The forearm of a small robot joins its roll joint to a wrist and houses both wrist motors. 60 a year; keep it light.

Datum: rear face and roll axis, in mm.
- Rear: a hub with pilot 30, six M4 threads on a 42 circle and a 3 mm dowel at radius 26. Cables pass through its centre; the M4 screws go in from the wrist's side. Inside, a gland plate grips the cables: two M3, 42 apart.
- Wrist axis, across, at x 198. One cheek holds a reducer: pilot 50, flange outside, six M3 on 59. The other holds a 42 x 7 bearing and its retainer, four M3 on 52. Outer faces 88 apart.
- The wrist is 70 wide, swings ±120° and sweeps back 64 from its axis.
- Two motors, 40 square, 97 long, lie across at x 55.6, one 21.5 above the axis, one below, entering from opposite sides. Their plates take M3 at x 9.6 and 89.6.
- Each side has a cover with eight M3: at x 6, 58, 138 and 188, in turn 36, 49.5, 44.5 and 40 above and below the axis.
- On top, a boss at x 22, 33 off the axis toward the reducer's side and up to 64 above it, marks the roll joint's zero.

Peaks: 145 N m bending, 34 N m torsion.

A hollow body with a fork suits a sand casting in A356: 60 a year pay for a pattern, not for a die. One core passes through both sides and forms two rooms, so the motors go in from either side and the core is well held.

A 12 mm web between the rooms, at x 83 to 95, ties top and bottom together and carries the plates' front screws. The rear wall is 12 mm thick where it bolts to the hub. A 52 mm way through the web and the fork's floor lets a driver reach those six screws.

The fork is 74 mm wide, 2 mm clear of the wrist on each side, and its floor lies 65 mm behind the axis, just beyond the 64 mm sweep. That leaves cheeks of 7 mm. Torsion loads each with 34/0.081 = 420 N; 65 mm out, on a cheek 98 mm high, that is 27,300/11,200 = 2.4 MPa. Bending is worse once the forearm is rolled a quarter turn: a side force of 145/0.198 = 730 N falls on the reducer's cheek alone, as the other bearing can slide in its seat. Across the cheek's thin side that is 47,500/800 = 59 MPa, about a third of the 165 MPa at which A356-T6 yields.

Rear, fork seats and both sides are milled.

The model, in build123d:

```python
"""Forearm. x is the roll axis, with the rear face at x 207 and the wrist axis at x 405; z is up. J4 is the roll joint, J5 the wrist axis."""

import math
from collections import namedtuple
from functools import cache
from build123d import *

PITCH = {3: 0.5, 4: 0.7, 5: 0.8, 6: 1, 8: 1.25, 10: 1.5, 12: 1, 16: 2, 22: 1, 24: 1, 40: 1.5}
CLEAR = {3: 3.4, 4: 4.5, 5: 5.5, 6: 6.6, 8: 9, 10: 11}
PILOT_PLAY = 0.04  # on the diameter of a pilot
SEAT_PLAY = 0.03
PIN_PLAY = 0.02  # a hole that slides over a dowel is so much over size
LEAD_IN = 0.5
DRAFT = 1.5
FOREARM = 405
Unit = namedtuple("Unit", "size od flange pcd screws m body depth out low bore shaft out_d out_pcd out_m in_d in_pcd in_m hub seal grip pin")
UNIT_17 = Unit(17, 84, 7, 74, 12, 3, 64, 28.5, 20, -35.5, 19, 24, 54, 40, 3, 32, 25.5, 3, 65, 80, 15, 3)
SPOT_DEPTH = 1.5
FORE_SPOT = 50
WRIST_FLANGE = 4
WRIST_PCD = 59
WRIST_BODY = 50
Servo = namedtuple("Servo", "watts flange length pilot pcd m ear shaft shaft_l key_l grams")
SERVO_50 = Servo(50, 40, 97, 30, 46, 4, 5, 8, 15, 10, 600)
Stage = namedtuple("Stage", "pitch belt width driven motor teeth")
STAGE_5 = Stage(3, 6, 9, 24, 24, 120)
Plate = namedtuple("Plate", "servo t m ears")
PLATE_WRIST = Plate(SERVO_50, 4, 3, ((-46, 0), (34, 0)))
GLAND_SCREWS = ((-21, 0), (21, 0))
ELBOW_FRONT = 126
NOSE_L = 79
FORE_MARK = (22, -33, 64)
J4_SHAFT_PCD, J4_PILOT, FORE_PIN = 42, 30, (26, 15)  # the forearm's dowel: radius and angle
FORE_X0, FORE_HALF, FORE_H, FORE_KINK, FORE_R, FORK_HALF, FORK_X = ELBOW_FRONT + NOSE_L + 2, 44, 55, (280, 54), 44, 37, 340
FORE_WALL, FORE_ROOMS, FORE_ACCESS = 12, ((FORE_X0 + 13.5, 290, 48), (302, 334, 44)), 52
FORE_SCREWS = [(x, j * z) for x, z in ((265, 49.5), (345, 44.5), (395, 40)) for j in (-1, 1)]
FORE_REAR_SCREWS = [(FORE_X0 + 6, j * 36) for j in (-1, 1)]
WRIST_MOTOR_Z = 21.5
J5_BEARING = (30, 42, 7)
RETAINER_PCD = 52
ADD, CUT = Mode.ADD, Mode.SUBTRACT


def sin(degrees):
    return math.sin(math.radians(degrees))


def cos(degrees):
    return math.cos(math.radians(degrees))


def tan(degrees):
    return math.tan(math.radians(degrees))


def circle_of(pcd, count, start=0):
    return [(pcd / 2 * cos(start + 360 * k / count), pcd / 2 * sin(start + 360 * k / count)) for k in range(count)]


def facing(origin, z, x=None):
    return Plane(origin, x_dir=x, z_dir=z).location


def spread(place, points, z=0):
    return [place * Pos(x, y, z) for x, y in points]


def outline(*corners):
    """A sketch through corners (x, y) or (x, y, radius)."""
    points = [c[:2] for c in corners]
    if sum(a[0] * b[1] - a[1] * b[0] for a, b in zip(points, points[1:] + points[:1])) < 0:
        points.reverse()
    with BuildSketch() as shape:
        Polygon(*points, align=None)
        for x, y, *radius in corners:
            if radius and radius[0]:
                fillet(shape.vertices().sort_by_distance((x, y, 0))[0], radius[0])
    return shape.sketch


def panel(x0, x1, y0, y1, radius=0):
    return outline((x0, y0, radius), (x1, y0, radius), (x1, y1, radius), (x0, y1, radius))


def inset(shape, by):
    with BuildSketch() as smaller:
        add(shape)
        if by:
            offset(amount=-by)
    return smaller.sketch


def prism(shape, z0, z1, draft=0, edge=0):
    """The sketch drawn from z0 to z1, with draft, and its far edge rounded."""
    with BuildPart() as body:
        if z1 > z0:
            extrude(Pos(0, 0, z0) * shape, z1 - z0, taper=draft)
        else:
            add(prism(shape, -z0, -z1, draft).mirror(Plane.XY))
        if edge:
            fillet(body.faces().sort_by(Axis.Z)[-1 if z1 > z0 else 0].edges(), edge)
    return body.part


def turned(*profile):
    """Revolved about z through corners (diameter, z) or (diameter, z, radius)."""
    with BuildPart() as body:
        revolve(Plane.XZ * outline(*[(c[0] / 2, *c[1:]) for c in profile]), Axis.Z)
    return body.part


def rod(d, z0, z1, mode=ADD):
    add(Solid.make_cylinder(d / 2, abs(z1 - z0), Plane((0, 0, min(z0, z1)))), mode=mode)


def bore(d, z0, z1):
    rod(d, z0, z1, CUT)


def tap_drill(m):
    return round((m - PITCH[m]) * 10 + 0.01) / 10


def drill_depth(m, thread):
    return thread + 2 * PITCH[m] + 0.5


def tapped(places, m, thread):
    """Blind tapped holes, each from its place down its -z."""
    core, deep = tap_drill(m), drill_depth(m, thread)
    with Locations(*places):
        add(turned((0, 0), (m, 0), (m, -thread), (core, -thread), (core, -deep), (0, -deep - 0.3 * core)), mode=CUT)


def drilled(places, d, depth):
    with Locations(*places):
        bore(d, 0, -depth)


def boss(d, z0, z1=0):
    """A cast boss, d across at its free end z1."""
    return turned((0, z0), (d + 2 * abs(z1 - z0) * tan(DRAFT), z0), (d, z1), (0, z1))


def belt_centres(stage):
    r1, r2 = (n * stage.pitch / (2 * math.pi) for n in (stage.driven, stage.motor))
    c = stage.teeth * stage.pitch / 2
    for _ in range(20):
        a = math.asin((r1 - r2) / c)
        c = (stage.teeth * stage.pitch - r1 * (math.pi + 2 * a) - r2 * (math.pi - 2 * a)) / (2 * math.cos(a))
    return c


HERE, FLIP = Pos(), Rot(180, 0, 0)
SIDE = facing((0, 0, 0), (0, -1, 0), (1, 0, 0))  # sketches of x and z, drawn toward -y
OTHER_SIDE = Rot(180, 0, 0)
J5_IN_FORE = facing((FOREARM, -FORE_HALF - WRIST_FLANGE, 0), (0, 1, 0), (1, 0, 0))
WRIST_MOTOR_X = FOREARM - math.sqrt(belt_centres(STAGE_5) ** 2 - WRIST_MOTOR_Z ** 2)
WRIST_MOTOR = SIDE * Pos(WRIST_MOTOR_X, WRIST_MOTOR_Z, FORE_HALF)


def reamed(places, d, depth):
    """Blind dowel holes; the drill runs on under the reamer."""
    core, deep = round(d - 0.2, 1), depth + 1
    with Locations(*places):
        add(turned((0, 0), (d, 0), (d, -depth), (core, -depth), (core, -deep), (0, -deep - 0.3 * core)), mode=CUT)


J4_SHAFT_HOLES = circle_of(J4_SHAFT_PCD, 6, 30)
FORE_PIN_AT = Rot(0, 0, FORE_PIN[1]) * Pos(FORE_PIN[0], 0)
PIN_SOCKET = 5  # depth of the forearm's blind hole, which slides over its dowel


def fore_plan(wall=0):
    x, z = FORE_KINK
    a = math.degrees(math.atan2(z, x - FOREARM) - math.acos(FORE_R / math.hypot(x - FOREARM, z)))
    tip = (FOREARM + FORE_R * cos(a), FORE_R * sin(a))
    with BuildSketch() as plan:
        with BuildLine():
            Polyline(tip, (x, z), (FORE_X0, FORE_H), (FORE_X0, -FORE_H), (x, -z), (tip[0], -tip[1]))
            ThreePointArc((tip[0], -tip[1]), (FOREARM + FORE_R, 0), tip)
        make_face()
        fillet(plan.vertices().group_by(Axis.X)[1], 300)
        fillet(plan.vertices().group_by(Axis.X)[0], 14)
    return inset(plan.sketch, wall)


FORE_BACK = Pos(FORE_X0, 0, 0) * facing((0, 0, 0), (1, 0, 0), (0, 0, -1))
FORE_SIDE_SEATS = spread(SIDE, FORE_SCREWS, FORE_HALF) + spread(WRIST_MOTOR, PLATE_WRIST.ears) + spread(SIDE, FORE_REAR_SCREWS, FORE_HALF)
J5_SEATS = [J5_IN_FORE * Pos(x, y, WRIST_FLANGE) * FLIP for x, y in circle_of(WRIST_PCD, 6)]
RETAINER = facing((FOREARM, FORE_HALF, 0), (0, 1, 0), (1, 0, 0))
RETAINER_HOLES = circle_of(RETAINER_PCD, 4, 0)
CHEEK_SEAT = J5_BEARING[1] + SEAT_PLAY


@cache
def fore_outside(half=FORE_HALF):
    gap = panel(FORK_X, FOREARM + 80, -FORK_HALF, FORK_HALF, 4)
    with BuildPart() as body:
        add(SIDE * prism(fore_plan(), -half, half))
        with Locations((FORE_X0 + FORE_MARK[0], FORE_MARK[1], 0)):
            add(boss(12, FORE_H - 3, FORE_MARK[2]))  # zero mark of J4
        for way in (-1, 1):
            add(prism(inset(gap, -60 * tan(1)), way * 60, 0, 1), mode=CUT)
    return body.part


@cache
def fore_room(half=FORE_HALF):
    with BuildPart() as room:
        for x0, x1, z in FORE_ROOMS:
            add(SIDE * prism(panel(x0, x1, -z, z, 6), -half, half))
        with Locations(*spread(SIDE, FORE_SCREWS[:2])):
            rod(10, -half, half, CUT)
        with Locations(FORE_BACK):
            rod(FORE_ACCESS, 60, FORK_X - FORE_X0 + 3)  # way for the driver to the J4 screws
    return room.part


with BuildPart() as fore:
    add(fore_outside())
    add(fore_room(), mode=CUT)
    with Locations(FORE_BACK):
        add(turned((0, 0), (J4_PILOT + 2 * LEAD_IN, 0), (J4_PILOT, LEAD_IN), (J4_PILOT, FORE_WALL), (0, FORE_WALL)), mode=CUT)
        bore(FORE_SPOT, FORE_WALL, FORE_WALL + SPOT_DEPTH)
    drilled(spread(FORE_BACK, J4_SHAFT_HOLES, FORE_WALL), CLEAR[4], FORE_WALL)
    drilled(spread(FORE_BACK, GLAND_SCREWS, FORE_WALL), 3, FORE_WALL)
    reamed([FORE_BACK * FORE_PIN_AT * FLIP], UNIT_17.pin + PIN_PLAY, PIN_SOCKET)
    for side, d in ((HERE, WRIST_BODY + PILOT_PLAY), (OTHER_SIDE, CHEEK_SEAT)):
        with Locations(side * SIDE * Pos(FOREARM, 0, FORE_HALF)):
            add(turned((0, 0), (d + 2 * LEAD_IN, 0), (d, -LEAD_IN), (d, -9), (0, -9)), mode=CUT)
        tapped([side * p for p in FORE_SIDE_SEATS[:2] + FORE_SIDE_SEATS[6:]], 3, 7)
        drilled([side * p for p in FORE_SIDE_SEATS[2:6]], 3, 8)
    drilled(J5_SEATS + spread(RETAINER, RETAINER_HOLES), 3, 8)

result = fore.part
```
